Line crews open a fuse cutout under load with a portable tool, which hangs on this anchor. The anchor also guides the top of the fuse holder as it swings shut.

It belongs on a steel strip, 28 mm wide and 5 thick, which leans 20° forward as mounted. Measure forward from the strip's front face, and sideways from its middle. The holder's neck is 22 mm thick and stands 24 mm forward when shut. It enters and leaves from the front, and must stay within 3.5 mm of the middle. The tool may hang on either side, about 36 mm off the middle and 60 mm forward. There it can pull 200 N, square to the anchor's plane.

As mounted, that plane slopes down 23° toward the front, so it dips 3° from square to the strip, and the tool mustn't slide off. It carries current only while the tool is in use. It stays outdoors, often iced. Make 20,000 a year.

One bent rod can do both jobs: two legs guide the neck and their ends hold the tool. It is S355, since strength matters here and current flows only briefly.

The rod forms a U, closed behind the strip, whose rear corners nest in the two bends. It is welded along both edges and then galvanised. The legs are 29 mm apart inside: the 22 mm neck plus 3.5 each side.

In front, each leg turns outward and back by 115° into a horn. On a plane that slopes 23°, the horn's tip then rises about 9.5° above level and the tool settles in the bend. A right-angled horn would lie level and could let it slip off.

The rod is 8.5 mm thick. At the strip, 200 N gives 200 × 60 / 60.3 = 199 MPa of the 355 at which S355 yields; a 7 mm rod would see 356. All four bends share a 12 mm centre-line radius, so one former makes them.

The part in CadQuery (millimetres):

```python
"""Loadbreak hook. A U whose horns curl outward and back, so that the loadbreak tool can't slip off.

The origin is the middle of the U's rear bar, on its centre line, 14.3 mm behind the strip's front face; x points forward.
"""

from math import cos, radians, sin, tan
import cadquery as cq

NECK_D = 22
HOOK_D = 8.5
HOOK_R = 12
HOOK_LEG = 82
HOOK_FLARE = 115
HOOK_TIP = 38
HOOK_PLAY = 3.5  # each side of the holder's neck
HOOK_SPAN = NECK_D + 2 * HOOK_PLAY + HOOK_D


def polar(start, length, angle):
    return start[0] + length * cos(radians(angle)), start[1] + length * sin(radians(angle))


HOOK_END = polar((HOOK_LEG, HOOK_SPAN / 2), HOOK_TIP, HOOK_FLARE)

y = HOOK_SPAN / 2
bend = HOOK_R * tan(radians(HOOK_FLARE / 2))  # from the flare's corner to where its arc starts
path = (
    cq.Workplane("XY")
    .moveTo(*HOOK_END)
    .lineTo(*polar((HOOK_LEG, y), bend, HOOK_FLARE))
    .tangentArcPoint((HOOK_LEG - bend, y), relative=False)
    .lineTo(HOOK_R, y)
    .tangentArcPoint((0, y - HOOK_R), relative=False)
    .lineTo(0, HOOK_R - y)
    .tangentArcPoint((HOOK_R, -y), relative=False)
    .lineTo(HOOK_LEG - bend, -y)
    .tangentArcPoint(polar((HOOK_LEG, -y), bend, -HOOK_FLARE), relative=False)
    .lineTo(HOOK_END[0], -HOOK_END[1])
    .wire()
)

end_plane = cq.Plane(
    origin=(*HOOK_END, 0),
    xDir=(0, 0, 1),
    normal=(*polar((0, 0), 1, HOOK_FLARE + 180), 0),
)
hook = (
    cq.Workplane(end_plane)
    .circle(HOOK_D / 2)
    .sweep(path)
    .faces("%PLANE")
    .edges()
    .chamfer(1.5)
)

result = hook
```
